- A foam cargo box hangs from two hooks under a drone. This part gives one hook a hard place to hold, in the box's side. Two to a box, 200 a year.
- Datum: the box's top and its side face, at the middle of that side.
- The hook is 5 mm thick and comes in from outside. It bears upward 12 mm below the top, 4 to 9 mm in from the side; its nose reaches 14 mm in and slopes down and out to 36 mm below the top.
- Its plane lies 13.5 mm off the middle, to either hand, as the box goes in both ways round. The box may be another 8 mm off on the way up.
- Going up, the box must push the hook aside.
- A hand grip, 130 mm wide and 20 mm deep, starts 50 mm below the top. Fingers there must not reach the hook.
- Load: 60 N. Nothing may stand out from the box.

Foam cannot take a 5 mm wide hook, so the load has to be spread. I print a pocket in PA12, open to the outside: thin walls and an undercut, with no mould to pay for.

The pocket is 48 mm wide. From the middle the hook needs 13.5 + 2.5 + 8 = 24 mm, so the box can go in either way round and somewhat off centre. Its roof is the face that hangs on the hook, with a solid head above it. The head's outer face slopes at 35 degrees from upright, and this ramp pushes the hook out as the box rises.

At the bottom a 2 mm plate runs out to 100 mm. It closes the pocket toward the grip, so fingers stay off the hook, and its wings lie under the foam on both sides. The wings carry the foam in compression: 60 N on about 890 mm2 is 0.07 MPa, so the glue line need not carry the box alone. None of it stands out from the box's drafted side.

CAD program (CadQuery, mm):

```python
"""Box catch. A hard pocket in the box's right side. The hook rides over its head and drops in; its wings carry the foam by the grip's roof.

x runs outward from the box's middle, y along its side from the middle of that side. The side lies at x = 145 where the box is widest, the top at z = 195.
"""

import math
import cadquery as cq

BOX_W = 290
BOX_TOP = 195
BOX_DRAFT = 1.5
RECESS_X = 125
RECESS_TOP = 145
CATCH_Z, CATCH_EDGE, CATCH_L, CATCH_POCKET, CATCH_WALL = 183, 144, 100, 48, 2.5
HOOK_RAMP = 35


def side_cut(wide, start, end, taper, play=0):
    """A drafted cut into the box's right side, as deep as the grip."""
    outline = cq.Sketch().rect(BOX_W - 2 * (RECESS_X - play), wide + 2 * play).vertices().fillet(4)
    return cq.Workplane("XY", origin=(BOX_W / 2, 0, start)).placeSketch(outline).extrude(end - start, taper=taper)


def catch_seat():
    return side_cut(CATCH_POCKET + 2 * CATCH_WALL, RECESS_TOP, BOX_TOP, BOX_DRAFT)


out, low, top, brow = BOX_W, RECESS_TOP - 2, BOX_TOP - 0.5, CATCH_Z + 2

wings = cq.Workplane("XY", origin=(RECESS_X, 0, low)).box(
    out - RECESS_X, CATCH_L, RECESS_TOP - low, centered=(False, True, False)
)
outside = (
    cq.Workplane("XZ")
    .polyline([
        (CATCH_EDGE, low), (out, low), (out, BOX_TOP), (0, BOX_TOP), (0, top),
        (CATCH_EDGE - (top - brow) * math.tan(math.radians(HOOK_RAMP)), top),
        (CATCH_EDGE, brow),
    ])
    .close()
    .extrude(CATCH_L, both=True)
)
# its floor keeps fingers from the hook
pocket = (
    cq.Workplane("XZ")
    .polyline([
        (RECESS_X + CATCH_WALL, RECESS_TOP), (CATCH_EDGE, RECESS_TOP), (CATCH_EDGE, CATCH_Z + 1.2),
        (CATCH_EDGE - 3, CATCH_Z), (RECESS_X + CATCH_WALL, CATCH_Z),
    ])
    .close()
    .extrude(CATCH_POCKET / 2, both=True)
)

result = catch_seat().union(wings).cut(outside).cut(pocket)
```
